Please design the pin that holds a small caster together and lets its fork swivel. The caster carries the tail of a toy car.

Heights are from the underside of the fork's crown. The crown is 1.0 mm sheet with a 5.7 mm hole. Above it the fixed flange is dished: there its 1.0 mm sheet lies from 1.5 to 2.5 mm, with a 4.1 mm hole and a flat about 6.7 mm across. The flange's main top face is at 3.9 mm. Loose balls between fork and flange, on a 7 mm radius, take the push from the floor.

The roller touches the floor 13 mm behind the swivel axis. In a knock, take the whole weight of the loaded car, 8.8 N, on it. The fork must turn freely for good, with no adjustment. Indoor use, 20,000 a year.

The floor pushes 13 mm off the axis, outside the ball circle, so the fork tries to tip over the balls and pulls on the far rim of the pin's head, 4 mm beyond the axis: 8.8 x (13 - 7) / (7 + 4) = 4.8 N. Off centre, that also bends the pin by 4.8 x 4 = 19 N mm. On a 4 mm neck, pull and bending together make 0.4 + 3.1 = 3.5 MPa, which is little for steel. Strength doesn't size this pin; free turning does.

If a plain rivet were peened, it would clamp the fork. I use a shoulder rivet. Its 5.5 mm shoulder is 1.7 mm long and stops against the flange, 1.5 mm above the crown's underside. That leaves the fork 0.2 mm of play however hard the end is peened.

The 8 mm head overlaps the fork's hole by over 1 mm all round. The 4 mm neck passes the flange and is peened to a 6 mm head, 0.9 mm high, which fits the flat of the dish and stays 0.5 mm below the top face.

Cold-heading steel forms both the shoulder and the peened end without cracking. Zinc plating keeps rust off.

The model, in OpenSCAD:

```openscad
// Caster kingpin. z = 0 is the floor; the underside of the fork's crown is at z = 29.6.

$fn = 96;

PLATE_Z = 44.5;
SHORT_POST = 11;
CASTER_T = 1;
FLANGE_Z = PLATE_Z - SHORT_POST - CASTER_T;
FLANGE_DISH = 1.4;
FORK_GAP = 1.9;
FORK_TOP = FLANGE_Z - FORK_GAP;
KINGPIN_D = 4;
KINGPIN_SHOULDER = 5.5;
KINGPIN_HEAD = [8, 1.3];
KINGPIN_SET = [6, 0.9];

DISH_Z = FLANGE_Z - FLANGE_DISH;

// Section points of a rivet's head that stands on z, from its rim to the axis.
function rivet_head(size, z, way) =
    let (d = size[0], h = size[1])
    [[d / 2, z], [d / 2, z + way * h / 2], [d / 2 - h, z + way * h], [0, z + way * h]];

function reversed(points) = [for (i = [len(points) - 1 : -1 : 0]) points[i]];

KINGPIN_SEAT = FORK_TOP - CASTER_T - 0.2;

module pin() {
    rotate_extrude()
        polygon(concat(
            reversed(rivet_head(KINGPIN_HEAD, KINGPIN_SEAT, -1)),
            [
                [KINGPIN_SHOULDER / 2, KINGPIN_SEAT],
                [KINGPIN_SHOULDER / 2, DISH_Z],
                [KINGPIN_D / 2, DISH_Z],
                [KINGPIN_D / 2, DISH_Z + CASTER_T]
            ],
            rivet_head(KINGPIN_SET, DISH_Z + CASTER_T, 1)
        ));
}

pin();
```
